- Seventeen push keys in one row on a receiver's front, each working its own switch.
- Datum: middle of the row, x right, y up; depth from the panel's face.
- Switches: at 15 mm pitch on y 0, on a board at depth 18. Plungers 3.5 mm across stand 5 mm off the board, move 0.25 mm and need 1 N.
- Panel opening: one slot, 255 x 8.7 mm. Caps stand 1 mm proud.
- Panel bosses: at y 11.75, x −112.5, −52.5, 7.5, 67.5 and 97.5; 5.8 mm across at depth 7, 5.6 mm at the board. Fins on them end at depth 7; the board closes on them at depth 18.
- Wanted: at most 2.5 N anywhere on a cap. Caps may be struck hard at a corner.
- 60,000 rows a year.

One ABS moulding replaces seventeen caps and their springs. Each hollow cap, 14 x 7.5 mm, hangs from a common rail by one arm 6.5 mm long, 2.6 wide and 1.1 thick.

A stem stops 0.2 mm short of the plunger, so a press moves 0.45 mm. The stem's far edge, 8.3 mm from mid-arm, touches first, so this turns the cap 0.054 rad. Bending the arm takes about 5.5 N·mm and the switch 8.3 N·mm, which over 7 mm makes 2 N at the cap's middle.

Beside the arm, where the lever is short, and at the side edges the force exceeds 2.5 N: missed there. Four corner legs land on the board when a cap is struck off centre, and spare the switch.

Five eyes, 11 mm tall, fill the space between fins and board, so the board's screws clamp the strip. The eye at x 7.5 is round and locates it; the others are slotted for shrinkage.

The part in CadQuery (millimetres):

```python
"""Sound keys."""

from math import radians, tan
import cadquery as cq

DRAFT = 1
BOSS_D = 6
BOARD_Y = 18
KEY_PROUD, KEY_GAP, KEY_WALL = 1, 1, 1.3
ARM_Y, ARM_W, ARM_T, RAIL_W, RAIL_T, EYE_D = 7, 2.6, 1.1, 3, 4.5, 9.2
SHORT_ARM = 6.5
SWITCH_H = 5
SWITCH_TRAVEL = 0.25
KEY_PLAY, OVERTRAVEL = 0.2, 0.35  # from stem to plunger at rest, from legs to board when pressed
STEM_L, LEG_W, LEG_L, KEY_DRAFT = 2.6, 1.9, 2.5, 0.6
KEY_STROKE = KEY_PLAY + SWITCH_TRAVEL

COUNT, PITCH = 17, 15
KEY_W, KEY_H = PITCH - KEY_GAP, 7.5
EYES = (-112.5, -52.5, 7.5, 67.5, 97.5)
RAIL_L = (COUNT - 1) * PITCH + KEY_W - 2 + RAIL_W
RAIL_Y = KEY_H / 2 + SHORT_ARM + RAIL_W / 2


def behind(depth):
    return cq.Workplane("XY", origin=(0, 0, -depth))


def key_cap():
    """A hollow cap about its switch, with its arm."""
    tip = BOARD_Y - SWITCH_H - KEY_PLAY
    swing = (KEY_H + SHORT_ARM) / 2  # from the switch to the middle of the arm, which the cap turns about
    inner_w, inner_h = KEY_W - 2 * KEY_WALL, KEY_H - 2 * KEY_WALL

    cap = (
        behind(ARM_Y)
        .rect(KEY_W, KEY_H)
        .extrude(ARM_Y + KEY_PROUD, taper=DRAFT)
        .faces(">Z")
        .edges()
        .chamfer(0.3)
    )
    cap = cap.cut(behind(ARM_Y).rect(inner_w, inner_h).extrude(ARM_Y - 0.6, taper=DRAFT))

    skirt = behind(ARM_Y).rect(KEY_W, KEY_H).extrude(-ARM_T, taper=KEY_DRAFT)
    arm = behind(ARM_Y).center(0, swing).rect(ARM_W, SHORT_ARM + 1).extrude(-ARM_T, taper=KEY_DRAFT)
    skirt = skirt.union(arm)
    leg_x = (KEY_W - LEG_W) / 2
    for y in ((LEG_L - KEY_H) / 2, (KEY_H - LEG_L) / 2):  # corner legs land on the board when the cap is struck off centre
        legs = (
            behind(ARM_Y)
            .pushPoints([(-leg_x, y), (leg_x, y)])
            .rect(LEG_W, LEG_L)
            .extrude(ARM_Y - BOARD_Y + KEY_STROKE * (1 - y / swing) + OVERTRAVEL, taper=KEY_DRAFT)
        )
        skirt = skirt.union(legs)

    # the opening between the legs widens toward the board
    depth = BOARD_Y - ARM_Y
    widening = 2 * depth * tan(radians(KEY_DRAFT))
    opening = behind(BOARD_Y).rect(inner_w + widening, inner_h + widening).extrude(depth, taper=KEY_DRAFT)
    cap = cap.union(skirt.cut(opening))

    for w, h in ((1.4, STEM_L), (3.2, 1.3)):  # the stem that works the switch
        cap = cap.union(behind(0.5).rect(w, h).extrude(0.5 - tip, taper=KEY_DRAFT))
    return cap


keys = behind(ARM_Y).center(0, RAIL_Y).rect(RAIL_L, RAIL_W).extrude(-RAIL_T, taper=DRAFT)

eye = cq.Solid.makeCone(EYE_D / 2 - 0.1, EYE_D / 2 + 0.05, BOARD_Y - ARM_Y)
for x in EYES:
    keys = keys.union(cq.Workplane(obj=eye.translate(cq.Vector(x, RAIL_Y, -BOARD_Y))))

for x in EYES:  # the outer eyes are slotted
    hole = behind(BOARD_Y).center(x, RAIL_Y)
    hole = hole.slot2D(BOSS_D + 1.1, BOSS_D + 0.35) if abs(x) > 40 else hole.circle(BOSS_D / 2 + 0.18)
    keys = keys.cut(hole.extrude(BOARD_Y - ARM_Y, taper=KEY_DRAFT))

cap = key_cap().val()
caps = cq.Workplane("XY").rarray(PITCH, 1, COUNT, 1).eachpoint(lambda loc: cap.moved(loc))

result = keys.union(caps)
```
